Each folding arm of a spraying drone has a fixed inner part, which joins the frame to the fold. This is its beam. Distances run outward from its inner end.

- Frame seat: slit clamp, bore 40.1 mm, from 0 to 56 mm. An M4 peg enters from one side, level with the axis, at 28 mm.
- Hinge sleeve: bore 40.1 mm, from 218 mm to its floor at 263 mm. 4 mm rivets enter from both sides, level with the axis, at 234 mm.
- On two arms a mast clamp, bore 40.1 mm, grips at 127 mm.
- A 12 mm cable lies inside in waves of ±10 mm.
- Worst load: 153 N upward, 672 mm from the inner end.
- Outdoors, in farm chemicals. 800 a year, to a tight price.

The clamps ask for a round outside of 40 mm, and the cable needs 12 + 20 = 32 mm inside. A bought tube of 40 × 37 mm satisfies both.

Bending is greatest where the tube leaves the seat: 153 N × 616 mm = 94 N m. The section modulus is 1,680 mm³, so the stress is 56 MPa. Phenolic laminate stands about 100 MPa and would keep the price down, but it will not do here. Its margin of 1.8 would be that of a new, dry tube under a steady load, and this one gets wet and is shaken on every flight. It is soft, about 7 GPa, so the arm would flex visibly: the free 162 mm between seat and sleeve alone would let the rotor rise by 153 N × (616³ − 454³) mm³ / (3 × 7,000 MPa × 33,700 mm⁴) = 30 mm and tilt by 3°, too much for steady flight. So the tube is of carbon fibre in epoxy, with most of its fibres lengthwise. That has at least 60 GPa and stands over 300 MPa, so the rise stays below 4 mm and the margin exceeds 5. In the wet, carbon corrodes bare aluminium that it touches, but the aluminium clamps and sleeve are anodised.

The tube is sawn to 263 mm, which fills the seat and reaches the floor of the sleeve. Only three holes are drilled, all 4.1 mm: one through a single wall at 28 mm for the peg, and a pair across the tube at 234 mm for the rivets. They lie level with the axis, where upward bending stresses the wall least.

The model, in build123d:

```python
"""Stub tube, of carbon fibre in epoxy, with most of its fibres lengthwise."""

import math
from build123d import *

MOUTH_R = 362
SEAT_END = 134
SEAT_L = 56
TUBE_D = 40
TUBE_WALL = 1.5
STUB_START = SEAT_END - SEAT_L
SLEEVE_L = 66
SLEEVE_PEG = 50
SLEEVE_SOCKET = 45
RIVET_HOLE = 4.1
STUB_END = MOUTH_R - SLEEVE_L + SLEEVE_SOCKET
TO_Y = Rot(-90, 0, 0)


def rounded(points, radii):
    """A polygon whose corners have these radii."""
    radii = radii if isinstance(radii, (list, tuple)) else [radii] * len(points)
    corners = []
    for i, radius in enumerate(radii):
        a, p, b = (Vector(*points[(i + j) % len(points)]) for j in (-1, 0, 1))
        u, v = (a - p).normalized(), (b - p).normalized()
        half = math.acos(u.dot(v)) / 2
        reach = radius / math.tan(half)
        corners.append((p + u * reach, p + (u + v).normalized() * (radius / math.sin(half) - radius), p + v * reach))
    edges = []
    for (start, middle, end), (following, _, _) in zip(corners, corners[1:] + corners[:1]):
        if (start - end).length > 1e-6:
            edges.append(Edge.make_three_point_arc(start, middle, end))
        if (end - following).length > 1e-6:
            edges.append(Edge.make_line(end, following))
    return Face(Wire(edges))


def tan(degrees):
    return math.tan(math.radians(degrees))


def about_z(points, radii=0):
    """The half section (radius, z) of a piece that is turned about z."""
    return Plane.XZ * rounded(points, radii)


def bore(places, d, depth=None, point=False):
    """Cutters for holes that run down from their places; a blind one may end in the drill's point."""
    deep = depth or 200
    tool = Solid.revolve(about_z([(0, 0 if depth else deep), (d / 2, 0 if depth else deep), (d / 2, -deep), (0, -deep - point * d / 2 / tan(59))]), 360, Axis.Z)
    return [tool.moved(at if isinstance(at, Location) else Pos(*at)) for at in places]


d = TUBE_D
wall = TUBE_WALL
length = STUB_END - STUB_START
holes = [(MOUTH_R - SLEEVE_PEG - STUB_START, RIVET_HOLE, TO_Y)]
one_wall = [(SEAT_L / 2, 4.1, TO_Y)]

with BuildPart() as part:
    with BuildSketch(Plane.YZ):
        Circle(d / 2)
        Circle(d / 2 - wall, mode=Mode.SUBTRACT)
    extrude(amount=length)
    for x, size, way in holes:
        add(bore([Pos(x, 0, 0) * way], size), mode=Mode.SUBTRACT)
    for x, size, way in one_wall:
        add(bore([Pos(x, 0, 0) * way * Pos(0, 0, d / 2 + 1)], size, d / 2 + 1), mode=Mode.SUBTRACT)

result = part.part
```
